A soft scraper behind the suction slot of a robot vacuum hangs through a slit in the base. This part holds it down from inside. Heights are from the base's inner floor; distances run forward from a row of three posts.

- Posts: 4.4 mm across, 4.5 mm high, 23 mm apart, each with a hole for a 2 mm screw with a 1.6 mm high head.
- Scraper: TPE, 55 mm long. Its flange, 1.5 mm thick, lies on the floor from 3.5 to 6.5 mm ahead of the posts; the blade goes down just in front of it.
- The wall of the suction slot begins 8.5 mm ahead of the posts.
- The dust bin's floor is 8.3 mm up.
- The scraper must be held along its length, so that grit can't pull it out.
- One a robot, 200,000 a year.

I use a moulded ABS plate, 58 x 12 mm and 1.5 mm thick, that lies on the three posts. Its front edge stops 0.7 mm short of the slot's wall. Plate and screw heads together reach 7.6 mm, which clears the bin by 0.7 mm.

A jaw 53 mm long hangs from the plate over the flange. It ends 1.25 mm above the floor, so it squeezes the 1.5 mm flange by 0.25 mm. The posts fix that squeeze, however hard the screws are driven. The jaw also serves as a rib and stiffens the plate between the screws.

The flange pushes up about 5 mm ahead of the screws and would tip the bar backward. A second rib, 3.3 mm behind the screws, stands on the base's floor and takes that push. Both ribs are drafted and point the same way, so the mould is a flat cavity and a simple core.

The part in OpenSCAD (millimetres):

```openscad
// Clamp bar. Heights are from the ground under the robot: the base's inner floor is at z = 7.7. The row of posts is at y = 0, and +y is forward.

$fn = 96;

WALL = 1.7;
THIN = 1.5;
DRAFT = 1.0;
SMALL_CLEAR = 2.3;
BASE_Z = 6;
FLOOR_Z = BASE_Z + WALL;
SCRAPER_Y = 29.4;
SCRAPER_W = 55;
BAR_Y = 22.3;
BAR_PITCH = 23;
BAR_Z = 12.2;
eps = 0.01;

module oblong(w, l, corner) {
    offset(r = corner)
        square([w - 2 * corner, l - 2 * corner], center = true);
}

// A drafted prism that measures w by l at root_z and narrows down toward tip_z. It reaches eps above root_z.
module tapered(w, l, root_z, tip_z, angle = DRAFT) {
    h = root_z - tip_z;
    grow = 2 * eps * tan(angle);
    shrink = 2 * h * tan(angle);
    root = [w + grow, l + grow];
    tip = [w - shrink, l - shrink];
    translate([0, 0, root_z + eps])
        mirror([0, 0, 1])
            linear_extrude(height = h + eps, scale = [tip.x / root.x, tip.y / root.y])
                square(root, center = true);
}

module disc(d, z0, z1) {
    translate([0, 0, z0])
        cylinder(d = d, h = z1 - z0);
}

jaw_y = SCRAPER_Y - BAR_Y - 1.8;
jaw_z = FLOOR_Z + THIN - 0.25;

difference() {
    union() {
        translate([0, 1.8, BAR_Z])
            linear_extrude(height = THIN)
                oblong(SCRAPER_W + 3, 12, 2.5);
        translate([0, jaw_y, 0])
            tapered(SCRAPER_W - 2, 1.8, BAR_Z, jaw_z);
        translate([0, -3.3, 0])
            tapered(SCRAPER_W - 2, 1.2, BAR_Z, FLOOR_Z);
    }
    for (i = [-1:1])
        translate([i * BAR_PITCH, 0, 0])
            disc(SMALL_CLEAR, BAR_Z - eps, BAR_Z + THIN + eps);
}
```
